- The lid of a benchtop plasma cleaner that stands under a shelf. Electrics lie below it, so things dropped on top must not fall through.
- Datum: middle and top face of the frame opening, 550 wide and 500 deep, between tubes 25 high. The lid is flush with the tubes and must not hang below them.
- It rests only on four M4 posts, 15 inside the opening's edges, whose ends are 1.2 below the top.
- Each post stands on a corner plate that reaches 45 along both sides of the opening, 11.2 below the top.
- A hat-shaped stiffener, 64 wide, 490 long and 15 high, is fixed under the middle from front to rear.
- No set load, but hands press on it when it is wiped or the machine is moved.
- Yearly need: 200.

This is a wide sheet held only at its corners, 520 x 470 apart, so its edges must be stiff. It is 1.2 DC01, laser cut, bent and powder coated, with no openings but the screw holes.

- **Flanges:** 20 deep all round. A strip's stiffness grows with the cube of its depth, so each is about eight times as stiff as one of 10. They end 5 above the undersides of the tubes.
- **Corners:** at full depth the flanges would strike the corner plates, 11.2 down. For 46.5 from each corner of the opening they are cut back to 10, which clears the plates by 1.2 below and 1.5 at their ends.
- **Outline:** 547 x 497, for a gap of 1.5 to the frame. The flat inside is 492 from front to rear, so the 490 stiffener fits between the bends.
- **Fixing:** four 5 holes for M4 screws, wide enough for the errors of a welded frame.

CAD program (build123d, mm):

```python
"""Top panel."""

from build123d import *

UP = (0, 0, 1)
FRONT = (0, -1, 0)
BACK = (0, 1, 0)
LEFT = (-1, 0, 0)
RIGHT = (1, 0, 0)
CUT = Mode.SUBTRACT


def corners(w, h, x=0, y=0):
    """The four corners of a w x h pattern about (x, y), anticlockwise from the lower left."""
    return [(x + sx * w / 2, y + sy * h / 2) for sx, sy in ((-1, -1), (1, -1), (1, 1), (-1, 1))]


WIDTH = 600
DEPTH = 550
TUBE = 25
BAY_W = WIDTH - 2 * TUBE
BAY_D = DEPTH - 2 * TUBE
SHEET = 1.2
GUSSET, SCREW_INSET = 45, 15
GAP, PANEL_FLANGE = 1.5, 10
PANEL_HOLE = 5  # wide for M4, as the standoffs sit in a weldment
TOP_FLANGE = 20  # between the gussets


def disc(d, z0, z1, spots=((0, 0),), mode=Mode.ADD, on=Location()):
    """Cylinders or round holes from z0 to z1."""
    with Locations(*[on * Location((x, y, (z0 + z1) / 2)) for x, y in spots]):
        Cylinder(d / 2, abs(z1 - z0), mode=mode)


def block(w, h, z0, z1, spots=((0, 0),), mode=Mode.ADD, r=0, on=Location()):
    """Blocks or pockets w x h from z0 to z1, with corners of radius r."""
    with BuildSketch(Plane(on).offset(z0)) as outline:
        with Locations(*spots):
            RectangleRounded(w, h, r) if r else Rectangle(w, h)
    extrude(outline.sketch, z1 - z0, mode=mode)


def pan(w, h, t, east=0, north=0, west=0, south=0):
    """Folded sheet w x h outside, its underside on z = 0, with flanges of these outside heights."""
    bend = 2 * t
    x0, x1 = -w / 2 + bend * bool(west), w / 2 - bend * bool(east)
    y0, y1 = -h / 2 + bend * bool(south), h / 2 - bend * bool(north)
    with BuildPart() as sheet:
        with Locations((x0, y0, 0)):
            Box(x1 - x0, y1 - y0, t, align=Align.MIN)
        for high, start, out, length in ((east, (x1, y1), RIGHT, y1 - y0), (north, (x0, y1), BACK, x1 - x0), (west, (x0, y0), LEFT, y1 - y0), (south, (x1, y0), FRONT, x1 - x0)):
            if high:
                with BuildSketch(Plane(start, out, Vector(out).cross(Vector(UP)))):
                    with Locations((0, bend)):
                        Circle(bend)
                        Circle(t, mode=CUT)
                    Rectangle(bend, bend, align=Align.MIN, mode=Mode.INTERSECT)
                    with Locations((t, bend)):
                        Rectangle(t, high - bend, align=Align.MIN)
                extrude(amount=length)
    return sheet.part


def panel(w, h, flange=PANEL_FLANGE):
    """A shallow tray for an opening of w x h. The lands that lie on the standoffs are left bare of paint, which bonds it to the frame."""
    return pan(w - 2 * GAP, h - 2 * GAP, SHEET, *[flange] * 4).rotate(Axis.X, 180)


def panel_screws(w, h):
    return corners(w - 2 * SCREW_INSET, h - 2 * SCREW_INSET)


with BuildPart() as top:
    add(panel(BAY_W, BAY_D, TOP_FLANGE))
    block(2 * (GUSSET + GAP), 2 * (GUSSET + GAP), -TOP_FLANGE, -PANEL_FLANGE, corners(BAY_W, BAY_D), CUT)  # clears the gussets
    disc(PANEL_HOLE, -SHEET, 0, panel_screws(BAY_W, BAY_D), CUT)

result = top.part
```
